Design the right rear landing leg of a 57 kg spraying drone.

Coordinates, with right as seen by someone who faces the nose: x to the right of the centreline, y aft of the rotors' midpoint, z above ground.
- It hangs under a flat deck at z 328. M5 bolts come down at (100, 239), (133, 72), (133, 172) and (133, 220), and are tightened hard.
- Two M5 nuts of the frame project under the deck at (133, 22) and (133, 128) and must stay free.
- The foot's top face is at z 18, with one M5 screw at (227.4, 347).
- The tank reaches x 108 between y −18 and 56. The moulded seat round it goes in from above and reaches x 112 there, down to z 326. The battery reaches x 99 between y 98 and 194, down to z 152.
- Worst landing, 3 g shared by four legs with sideways drift: 418 N up and 209 N outward at the ground.
- Stubble, mud, chemicals, hosing.
- 300 a year.

Landing splays the leg outward about the root's outer edge, near x 150: 209 x 328 + 418 x 77 = 101 N m. The bolt at x 100 has the best lever, 50 mm, and would carry 2.0 kN if it worked alone. The back wall therefore runs inward as a gusset to reach it.

A shape that bends in two directions, with ribs, suits injection moulding, and 30% glass-filled nylon gives the stiffness. The leg is a channel with 3 mm walls, open toward the centreline so that the mould draws sideways. Ribs of 2.4 mm cross it, with one at each crease of the knee, z 118 and 96, where the walls change direction and would buckle first. Cell corners are rounded, mostly by 1.5 mm.

The root flange is 5 mm thick at the inner bolt and 6 mm at the outer ones; ahead of y 54, where it carries no bolt, it is 3 mm. Plastic creeps under a tight bolt, so the holes are 8 mm and take headed steel inserts. Two 11 mm holes clear the frame's nuts. A 4 mm flange closes the toe over the foot.

The root's rim beside the tank lies at x 113. At x 112 it would touch the tank's seat, with no gap for the tolerances of two mouldings; x 113 leaves 1 mm. The rim runs straight on from there to the gusset, so the mould's parting face has no step.

The part in build123d (millimetres):

```python
"""Rear right leg."""

import functools
import math
from build123d import *

HANG = (Align.CENTER, Align.CENTER, Align.MAX)
CUT = Mode.SUBTRACT
CLEAR = {3: 3.4, 4: 4.5, 5: 5.5, 6: 6.6, 8: 8.5}
DRAFT = 1.5
ARM_Z = 360
DECK_T = 2
DECK_GAP = 60
FLOOR_Z = ARM_Z - DECK_GAP / 2
BELLY_Z = FLOOR_Z - DECK_T
RAIL_BOLTS = (-100, -50, 6, 50, 98)
RAIL_AT = (133, 122)
CROSS_AT = (0, 239)
RAIL_OWN, RAIL_SHARED = (0, 2), (1, 3, 4)  # the bolts that close the frame alone, and those that also carry the rear leg
CROSS_SHARED = 100
REAR_LEG = [(BELLY_Z, 113, 150, 140, 248), (118, 178, 216, 350, 396), (96, 185, 222, 361, 398), (18, 210, 244, 329, 361)]  # the first inner x also trims the skirt's rim, 1 clear of the tank's seat
SKIRT = [(BELLY_Z, 112, 147, -28, 200), (312, 117, 150, -4, 200), (296, 122, 151, 8, 220)]  # the rear leg's root, along the tank
LEG_WALL, LEG_FLANGE, LEG_BEVEL, LEG_RIB = 3, 4, 9, 2.4
LEG_FILLET = LEG_WALL / 2
REAR_WEDGE_R = 1
LEG_ROOT, LEG_PAD = 5, 6  # the root flange at its inner bolts, and the pad on its draft at the outer ones
LEG_INSERT, NUT_WAY = (8, 14, 1.5), 11  # a headed insert's body, head and head's height: it bears on the deck, so no bolt is tightened on plastic
SKIRT_BEAD = (16, 132, 303, 308)  # its ends and edges
SKIRT_ROOM, SKIRT_CELLS = [(BELLY_Z, 112, 147, -24, 220), (296, 122, 151, 15, 220)], 4  # the rows that its hollow follows; its last cell opens into the leg's first
GUSSET, GUSSET_RIB = [(BELLY_Z, 90, 222), (150, 171, 352)], 229.5  # the back wall runs in under the deck to the bolt at x 100: height, inner x and where it begins; the rib beside its bolt
REAR_RIBS = (262, 215, 165, 118, 96, 56)
REAR_BRACES = [((54, 328), (54, 298)), ((90, 328), (90, 298)), ((147, 328), (147, 298)), ((190, 328), (190, 277)), ((207, 328), (207, 262)), ((274, 262), (274, 215)), ((311, 215), (311, 165)),
               ((348, 165), (348, 118))]
FOOT = (52, 56, 18)
FOOT_AT = [(188, -400), (227, 340)]
TOE = 7


def tan(degrees):
    return math.tan(math.radians(degrees))


def level(z):
    return Plane.XY.offset(z)


def across(y):
    """The upright plane at y, with x to the right and z up."""
    return Plane.XZ.offset(-y)


def abreast(half):
    """An outline that is symmetric about y = 0."""
    return [*half, *((x, -y) for x, y in reversed(half))]


def outline(points, plane=Plane.XY, inset=0, r=0):
    """A polygon, moved in by inset, with corners of radius r."""
    area = sum(a[0] * b[1] - a[1] * b[0] for a, b in zip(points, [*points[1:], points[0]]))
    with BuildSketch(plane) as sketch:
        Polygon(*(points if area > 0 else points[::-1]), align=None)
        if inset:
            offset(amount=-inset, kind=Kind.INTERSECTION)
        if r:
            fillet(sketch.vertices(), r)
    return sketch.sketch


def drill(points, d, depth, plane=Plane.XY):
    """Drilled holes that enter at the plane and run against its normal."""
    with BuildPart() as holes:
        with Locations(plane):
            with Locations(*points):
                Cylinder(d / 2, depth, align=HANG)
    return holes.part


SIDES = (1, -1)
RAILS = [Pos(side * RAIL_AT[0], RAIL_AT[1], ARM_Z) * Rot(0, 0, 90) for side in SIDES]
TIE_SKEW = math.degrees(math.atan2(FOOT_AT[1][0] - FOOT_AT[0][0], FOOT_AT[1][1] - FOOT_AT[0][1]))
FEET = [Pos(side * x, y, 0) * Rot(0, 0, turn - side * TIE_SKEW) for (x, y), turn in zip(FOOT_AT, (0, 180)) for side in SIDES]


def spot(place, x=0, y=0, z=0):
    """Where a point of a placed piece lies."""
    return tuple(round(v, 4) for v in (place * Pos(x, y, z)).position)


RAIL_HOLES, RAIL_LEG_BOLTS = ([spot(RAILS[0], RAIL_BOLTS[k])[:2] for k in picks] for picks in (RAIL_OWN, RAIL_SHARED))
REAR_LEG_BOLTS = [(CROSS_SHARED, CROSS_AT[1]), *RAIL_LEG_BOLTS]


def flat_faced(body):
    """A lofted body whose faces are all flat, with planes for its faces."""
    return Solid(Shell([Face(Wire.make_polygon([edge @ 0 for edge in face.outer_wire().order_edges()])) for face in body.faces()]))


def leg_loft(rows, inset, past=6):
    """A channel through the rows, with bevelled outer edges; it runs on past its open inner side."""
    sections = []
    for k, (z, inner, outer, front, rear) in enumerate(rows):
        a, b = rows[max(k - 1, 0)], rows[min(k + 1, len(rows) - 1)]
        wall = [inset * min(math.hypot(1, (a[i] - b[i]) / (a[0] - b[0])), 1.45) for i in (2, 3, 4)]
        x0, x1, y0, y1 = inner - (6 if k else past), outer - wall[0], front + wall[1], rear - wall[2]
        bevel = min(LEG_BEVEL, (rear - front) / 4) - inset / 2
        lean = (x1 - bevel - x0) * tan(DRAFT)
        sections.append(outline([(x0, y0), (x1 - bevel, y0 + lean), (x1, y0 + lean + bevel), (x1, y1 - lean - bevel), (x1 - bevel, y1 - lean), (x0, y1)], level(z)))
    with BuildPart() as part:
        loft(sections, ruled=True)
    return flat_faced(part.part)


def leg_side(rows, gusset=None):
    """All that lies outside a leg's rim; a gusset moves the rim inward, behind a ramp."""
    rim = [(rows[0][1], 400), (rows[0][1], BELLY_Z - LEG_FLANGE), *((inner, z) for z, inner, *_ in rows[1:]), (rows[-1][1], -40)]
    with BuildPart() as part:
        extrude(outline([*rim, (320, -40), (320, 400)], Plane.XZ), 600, both=True)
        if gusset:
            (top, *root), low = gusset
            ramp = [outline([(x, y), (x + 40, y - 40), (x + 40, y + 120), (x, y + 120)], level(z)) for z, x, y in ((400, *root), (top - LEG_FLANGE, *root), low)]
            add(flat_faced(loft(ramp, ruled=True, mode=Mode.PRIVATE)))
    return part.part


def shelf(x, low, high, slopes, start=-70):
    """A level web of a leg, between the heights low and high at x; slopes gives the draft of its faces, and start its inner end from x."""
    section = outline([*((x + u, low - u * tan(slopes[0])) for u in (start, 60)), *((x + u, high + u * tan(slopes[1])) for u in (60, start))], Plane.XZ)
    with BuildPart() as part:
        extrude(section, 600, both=True)
    return part.part


def toe_bolts(k):
    return [spot(FEET[k], 0, -TOE)[:2]]


def brace(start, end, x):
    """A rib between two points of a leg's side view; it thins from the wall at x toward the open side."""
    (ay, az), (by, bz) = start, end
    plane = Plane((x, ay, az), x_dir=(1, 0, 0), z_dir=(0, by - ay, bz - az))
    with BuildPart() as part:
        extrude(outline(abreast([(-100, LEG_RIB / 2 - 100 * tan(0.6)), (50, LEG_RIB / 2 + 50 * tan(0.6))]), plane), math.dist(start, end))
    return part.part


def rounded_cells(cells, wedge_r):
    """The pockets between a leg's ribs, from the wedge under its flange on, with all corners rounded but those of their open side."""
    pockets = []
    for cell in cells:
        with BuildPart() as part:
            add(cell)
            mouth = min(part.faces(), key=lambda face: face.normal_at().X)
            fillet(part.edges() - mouth.edges(), LEG_FILLET if pockets else wedge_r)
        pockets.append(part.part)
    return pockets


def leg(rows, ribs, braces, bolts, toe, wedge_r, skirt=None, nuts=(), gusset=None):
    past = 6 + (rows[0][1] - gusset[0][1] if gusset else 0)
    outside, room = leg_loft(rows, 0, past), leg_loft(rows, LEG_WALL, past)
    outer_at = lambda z: next(b[2] + (a[2] - b[2]) * (z - b[0]) / (a[0] - b[0]) for a, b in zip(rows, rows[1:]) if z >= b[0])
    webs = [shelf(outer_at(z), z - LEG_RIB / 2, z + LEG_RIB / 2, (0.6, 0.6), -100) for z in ribs] + [brace(a, b, outer_at((a[1] + b[1]) / 2)) for a, b in braces]
    flanges = [shelf(bolts[0][0], BELLY_Z - LEG_ROOT, BELLY_Z + 9, (0.6, 0)), shelf(rows[-1][2], FOOT[2] - 9, FOOT[2] + LEG_FLANGE, (0, 0.6))]
    (pad_x, pad_y), pad_w = bolts[1], LEG_INSERT[1] + 1
    pad = shelf(pad_x, BELLY_Z - LEG_PAD, BELLY_Z - 1, (0.6, 0), -70 if gusset else -9)
    if gusset:  # the pad spans the cells of all outer bolts
        webs.append(brace((GUSSET_RIB, BELLY_Z), (GUSSET_RIB, ribs[0]), pad_x))
        flanges.append(pad.split(across(GUSSET_RIB), Keep.TOP))
    cells = rounded_cells(room.cut(*webs, *flanges).solids().sort_by(Axis.Y, reverse=not skirt), wedge_r)
    if not gusset:  # the pad is a strip under the one outer bolt
        strip = pad.split(across(pad_y + pad_w / 2), Keep.TOP).split(across(pad_y - pad_w / 2), Keep.BOTTOM)
        cells = [cell - strip for cell in cells]
    if skirt:  # ahead of its first rib the flange carries no bolt, and is as thin as the wall
        front, rear, low, high = SKIRT_BEAD
        outside += leg_loft(skirt, 0) - shelf(skirt[-1][2], skirt[-1][0] - 20, skirt[-1][0] + 1, (0, 0.8))
        outside += extrude(outline([(front, high), (rear, high), (rear, low), (front + 5, low)], Plane.YZ.offset(skirt[-1][2] - 2)), 3, taper=20)
        walls = [shelf(skirt[-1][2], skirt[-1][0] - 20, skirt[-1][0] + 1 + LEG_WALL, (0, 0.8)), shelf(bolts[0][0], BELLY_Z - LEG_WALL, BELLY_Z + 9, (0.6, 0)), pad.split(across(braces[0][0][0]), Keep.BOTTOM)]
        cells += rounded_cells(leg_loft(SKIRT_ROOM, LEG_WALL).cut(*webs, *walls).solids().sort_by(Axis.Y)[:SKIRT_CELLS], wedge_r)
    side = leg_side(rows, gusset)
    with BuildPart() as part:
        add(outside)
        add(side, mode=Mode.INTERSECT)
        add(cells, mode=CUT)
        add(root_holes(bolts, nuts), mode=CUT)
        add(drill(toe, CLEAR[5], LEG_FLANGE + 0.2, level(FOOT[2] + LEG_FLANGE + 0.2)), mode=CUT)
    return part.part


def root_holes(bolts, nuts):
    """Seats for the inserts, and room for the nuts of the frame's own bolts."""
    return [drill(points, d, LEG_PAD + 1.5, level(BELLY_Z + 1)) for points, d in ((bolts, LEG_INSERT[0]), (nuts, NUT_WAY)) if points]


@functools.cache
def make_rear_right_leg():
    return leg(REAR_LEG, REAR_RIBS, REAR_BRACES, REAR_LEG_BOLTS, toe_bolts(2), REAR_WEDGE_R, SKIRT, RAIL_HOLES, GUSSET)


result = make_rear_right_leg()
```
